A robot's shoulder has two drives whose axes cross at right angles. This part hangs on the output of the first and carries the second. Datum: the crossing point.

- First drive, axis sideways: its output flange ends 74 mm inboard. Diameter 48 mm, pilot 14 mm, six M4 on 40 mm, three 3 mm pins.
- Second drive, axis fore and aft: body 76 mm across, pointing forward from a mounting face 37 mm behind the datum, with six M4 on 66 mm. Its 48 mm output passes backward and ends 44 mm behind, where the upper arm's plate turns.
- The first drive's post ends 75 mm inboard.
- Either drive peaks at 87 N m. In steady use the arm holds 5 kg at 585 mm.
- One shape should fit both shoulders; 60 a year.

Two faces at right angles ask for an angle piece. I mill it from one block of 6061, so that the squareness of the axes comes from the machine and not from a joint.

The inboard flange is 14 mm thick. Counterbores leave 6 mm under the screw heads, which sit wholly inside the flange. The rear plate is 12 mm thick: 6 mm carry the mounting screws, and the other 6 mm form a collar with a 3 mm wall that centres the drive's body. It ends 1 mm short of the arm's plate.

Peak torque of the first drive twists the rear plate where it leaves the flange. There it is about 54 × 12 mm, and 87 N m gives some 38 MPa of shear. That is little for 6061, so the stronger alloy isn't needed.

Top and bottom are alike. Turned upside down, the same bracket fits the other shoulder.

CAD program (OpenSCAD, mm):

```openscad
// Shoulder bracket.

$fn = 180;
eps = 0.01;

SHOULDER_X = 210;
LEAD_IN = 0.5;
PIN_PLAY = 0.02;
CLEARANCE = 4.5;  // M4
COUNTERBORE = 7.8;
COUNTERSINK = 2.24;  // ISO 10642 head, in diameters

// The shoulder's joint drive along Z: mounting face on z = 0, output flange below it
od = 76;
out = 7;  // flange face under the mounting face
flange_d = 48;
pilot_d = 14;
dowel = 3;  // pins between flange and link
link = [40, 4, 6];  // bolt circles: diameter, thread, count
mount = [66, 4, 6];
plate = out - 1;  // thickness of the bracket that carries it

POST_X = 135;
SHOULDER_RING_R = 41;
ARM_PLATE_Y = 44;
LINK_GRIP = 6;  // metal under the heads of a flange's screws

x = POST_X + 1 - SHOULDER_X;
front = 31;
back = ARM_PLATE_Y - 1;
r = 27;
foot = 14;

module circle_of(d, count, z = 0, half = false) {
    for (k = [0 : count - 1])
        rotate([0, 0, 360 * (k + (half ? 0.5 : 0)) / count])
            translate([d / 2, 0, z])
                children();
}

// The direction in which a belt's run from one wheel to the next faces.
function tangent(a, b) =
    atan2(b[1] - a[1], b[0] - a[0])
    - acos((a[2] - b[2]) / norm([b[0] - a[0], b[1] - a[1]]));

// The outline of a belt laid anticlockwise round wheels [u, v, radius]; a negative radius makes a hollow.
function belt(wheels) =
    let (n = len(wheels),
         normals = [for (k = [0 : n - 1]) tangent(wheels[k], wheels[(k + 1) % n])])
    [for (k = [0 : n - 1])
        let (w = wheels[k],
             start = normals[(k + n - 1) % n],
             turned = ((normals[k] - start) % 360 + 360) % 360,
             sweep = turned - (w[2] < 0 ? 360 : 0),
             steps = w[2] == 0 ? 0 : ceil(abs(sweep) * $fn / 360))
        for (i = [0 : steps])
            let (a = start + (steps == 0 ? 0 : sweep * i / steps))
            [w[0] + w[2] * cos(a), w[1] + w[2] * sin(a)]];

module drill(d, depth) {
    translate([0, 0, -depth])
        cylinder(d = d, h = depth + eps);
}

// A bore with a lead-in.
module seat(d, depth, lead = LEAD_IN) {
    rotate_extrude()
        polygon([
            [0, eps], [d / 2 + lead, eps], [d / 2 + lead, 0],
            [d / 2, -lead], [d / 2, -depth], [0, -depth]
        ]);
}

// Receives a module: pilot for its housing, a lip that clamps its output bearing, and its bolt circle.
module drive_seat(collar) {
    translate([0, 0, collar])
        seat(od, collar);
    drill(flange_d + 1.5, plate + eps);
    circle_of(mount[0], mount[2], -plate, half = true)
        rotate([180, 0, 0])
            seat(CLEARANCE, plate + eps, (COUNTERSINK * mount[1] - CLEARANCE) / 2);
}

// Goes on a module's flange: pilot bore, pin holes and bolt circle.
module output_seat(thickness, grip) {
    translate([0, 0, -out]) {
        seat(pilot_d, thickness + eps);
        // Three hardened pins carry the peak torque without the screws' friction.
        circle_of(link[0], 3)
            drill(dowel + PIN_PLAY, thickness + eps);
    }
    circle_of(link[0], link[2], -out - thickness, half = true)
        rotate([180, 0, 0]) {
            drill(CLEARANCE, thickness + eps);
            drill(COUNTERBORE, thickness - grip);
        }
}

module shoulder_pitch_drive() {
    translate([POST_X - plate - SHOULDER_X, 0, 0])
        rotate([-90, 0, 90])
            children();
}

module shoulder_roll_drive() {
    translate([0, ARM_PLATE_Y - out, 0])
        rotate([90, 0, 0])
            children();
}

difference() {
    union() {
        translate([0, back, 0])
            rotate([90, 0, 0])
                linear_extrude(back - front)
                    polygon(belt([
                        [x, -r, 0], [-48, -r - 12, -12], [0, 0, SHOULDER_RING_R],
                        [-48, r + 12, -12], [x, r, 0]
                    ]));
        translate([x, 0, 0])
            rotate([90, 0, 90])
                linear_extrude(foot) {
                    circle(r);
                    translate([0, -r])
                        square([back, 2 * r]);
                }
    }
    shoulder_roll_drive()
        rotate([0, 0, 30])
            drive_seat(back - plate - front);
    shoulder_pitch_drive()
        output_seat(foot, LINK_GRIP);
}
```
